Job: hold the upper bearings of a vertical ball screw and the motor that drives it by belt. 120 a year, under a cover.

Datum: screw axis at the top of the head's base; y rearward.
- Base top, y 0 to 50: M8 threads at x ±66.5, y 13 and 38; 8 mm pins at x ±55, y 25, standing out 10. A channel for the screw, x ±45, y 0 to 30, is open at the top and front.
- Two bearings, each 42 x 12, clamped from above by a ring with four M5 screws on a 52 circle, at 45°. Thrust 3 kN, peak 6 kN, both ways.
- A rubber stop ring, bore 27, is glued underneath round the screw.
- NEMA 34 motor hanging at y 100: pilot 73, M6 holes 69.6 square, shaft 37, face 28 above the base. It shifts 3 each way along y.
- The screw's pulley starts 10.5 above the bearings' upper face, level with the motor's.
- Bellows strip on top: M4 at x ±55, y −27.

Thrust acts at the front edge of the base, so the screws also resist tipping. About the rear edge, each front M8 sees 3,000 x 50 x 37 / (2 x (37² + 12²)) = 1.8 kN, and twice that at peak. Four screws are ample.

I mill it from 6061 plate, 170 x 190 x 40. The front steps down to 30. At 40 the screw's pulley would start 50.7 up, and the motor's shaft ends at 65; the step gives the shaft 10 mm more grip in its pulley.

The bearing seat is 23.8 deep for a pair 24 high, so the ring clamps the bearings and never the plate. Below it, 6.2 mm carries the downward thrust.

Behind, a pocket 28 deep takes the motor's body and leaves a 12 mm flange. The pilot hole and screw holes are slots, so the motor slides to tension the belt. Pin holes are reamed to 8.02, so the plate lifts off and returns to the same place.

The part in CadQuery (millimetres):

```python
"""Head plate."""

import math
import cadquery as cq

SIDES = (-1, 1)
PITCH = {3: 0.5, 4: 0.7, 5: 0.8, 6: 1, 8: 1.25, 10: 1.5, 12: 1.75, 20: 2.5}
CORE = {3: 2.5, 4: 3.3, 5: 4.2, 6: 5, 8: 6.8, 10: 8.5, 20: 17.5}
CLEAR = {3: 3.4, 4: 4.5, 5: 5.5, 6: 6.6, 8: 9, 10: 11, 12: 13}
DOWEL_PILOT = 7.8
DOWEL_SLIP = 8.02
DOWEL_PROUD = 10
LEAD_IN = 0.5
BLOCKS = {25: (40, 5.5, 48, 48, 84, 58, 35, 35, 8), 20: (30, 4.6, 63, 42, 77.5, 50.5, 40, 53, 10)}
RAIL_SEAT = (50, 15)
BEAM_Y = 615
SADDLE_T = 20
SADDLE_Y = BEAM_Y - RAIL_SEAT[1] - BLOCKS[25][0] - SADDLE_T
Z_BELLOWS_Y = (446, 457)
Z_STRIP_D = 23
Z_STRIP_SCREWS = 110
Z_STRIP_HOLE = 6
BELT_PITCH = 5
MOTOR_SEAT_T = 12
TENSION = 3  # a motor slides so far each way
BEARING_D, BEARING_W, BEARING_SHOULDER = 42, 12, 36  # 6004 and 7004
BEARING_FREE = BEARING_D + 0.02
MOTOR_S = 86
MOTOR_HOLES = 69.6
MOTOR_PILOT = 73
Z_BASE_T = 50
Z_RAIL_X = 66.5
SCREW_Y = SADDLE_Y - Z_BASE_T
BUMPER = (38, 27, 10)
HEAD_DOWELS = (55, 25)
HEAD_PLATE_W, HEAD_PLATE_Y, HEAD_PLATE_T, HEAD_STEP, HEAD_SCREWS = 170, (-32, 158), 40, (48, 30), (13, 38)
Z_TEETH = 30
Z_BELT = 70
Z_MOTOR_Y = (Z_BELT - Z_TEETH) * BELT_PITCH / 2
RETAINER_PCD = 52
RETAINER_ANGLES = (45, 135, 225, 315)
THRUST_PROUD = 0.2
THRUST_SEAT = 2 * BEARING_W - THRUST_PROUD


def polar(radius, angles):
    return [(radius * math.cos(math.radians(a)), radius * math.sin(math.radians(a))) for a in angles]


def tapped(body, points, m, depth):
    """A blind thread, with the tap drill three pitches deeper."""
    return body.pushPoints(points).hole(m, depth).pushPoints(points).hole(CORE[m], depth + 3 * PITCH[m])


def seat(body, points, d, depth):
    """A bore that fits, with its lead-in."""
    return body.pushPoints(points).cskHole(d, d + 2 * LEAD_IN, 90, depth)


def dowel_holes(body, points, past=2):
    """Blind and reamed: DOWEL_SLIP where the pin's proud end enters. The drill goes `past` the reamer."""
    depth = DOWEL_PROUD + 1
    return seat(body, points, DOWEL_SLIP, depth).pushPoints(points).hole(DOWEL_PILOT, depth + past)


edge, step = HEAD_STEP
front, back = HEAD_PLATE_Y

motor_recess = (
    cq.Workplane("XY", origin=(0, Z_MOTOR_Y, 0))
    .rect(MOTOR_S + 2, MOTOR_S + 2 * TENSION + 2)
    .extrude(HEAD_PLATE_T - MOTOR_SEAT_T)
    .edges("|Z")
    .fillet(10)
)

plate = (
    cq.Workplane("YZ")
    .polyline([(front, 0), (back, 0), (back, HEAD_PLATE_T), (edge, HEAD_PLATE_T), (edge, step), (front, step)])
    .close()
    .extrude(HEAD_PLATE_W / 2, both=True)
    .cut(motor_recess)
)

# Slots for the motor's pilot and its four screws, along the belt
plate = (
    plate.copyWorkplane(cq.Workplane("XY", origin=(0, Z_MOTOR_Y, 0)))
    .pushPoints([(0, 0)])
    .slot2D(2 * TENSION + MOTOR_PILOT + 0.2, MOTOR_PILOT + 0.2, 90)
    .cutBlind(HEAD_PLATE_T)
    .pushPoints([(x * MOTOR_HOLES / 2, y * MOTOR_HOLES / 2) for x in SIDES for y in SIDES])
    .slot2D(2 * TENSION + CLEAR[6], CLEAR[6], 90)
    .cutBlind(HEAD_PLATE_T)
)

# Bearing seat, retainer threads and rail screws, from the step
plate = plate.copyWorkplane(cq.Workplane("XY", origin=(0, 0, step)))
plate = seat(plate, [(0, 0)], BEARING_FREE, THRUST_SEAT)
plate = plate.pushPoints([(0, 0)]).hole(BEARING_SHOULDER - 2, THRUST_SEAT + 1)
plate = plate.pushPoints([(0, 0)]).hole(BUMPER[1], step)
plate = tapped(plate, polar(RETAINER_PCD / 2, RETAINER_ANGLES), 5, 14)
plate = plate.pushPoints([(s * Z_RAIL_X, y) for s in SIDES for y in HEAD_SCREWS]).hole(CLEAR[8], step)
strip_y = Z_BELLOWS_Y[0] + Z_STRIP_D - Z_STRIP_HOLE - SCREW_Y
plate = tapped(plate, [(s * Z_STRIP_SCREWS / 2, strip_y) for s in SIDES], 4, 10)

# Dowel holes, from the underside, where the local y points to -y
underside = cq.Workplane(cq.Plane(origin=(0, 0, 0), xDir=(1, 0, 0), normal=(0, 0, -1)))
plate = dowel_holes(plate.copyWorkplane(underside), [(s * HEAD_DOWELS[0], -HEAD_DOWELS[1]) for s in SIDES])

result = plate
```
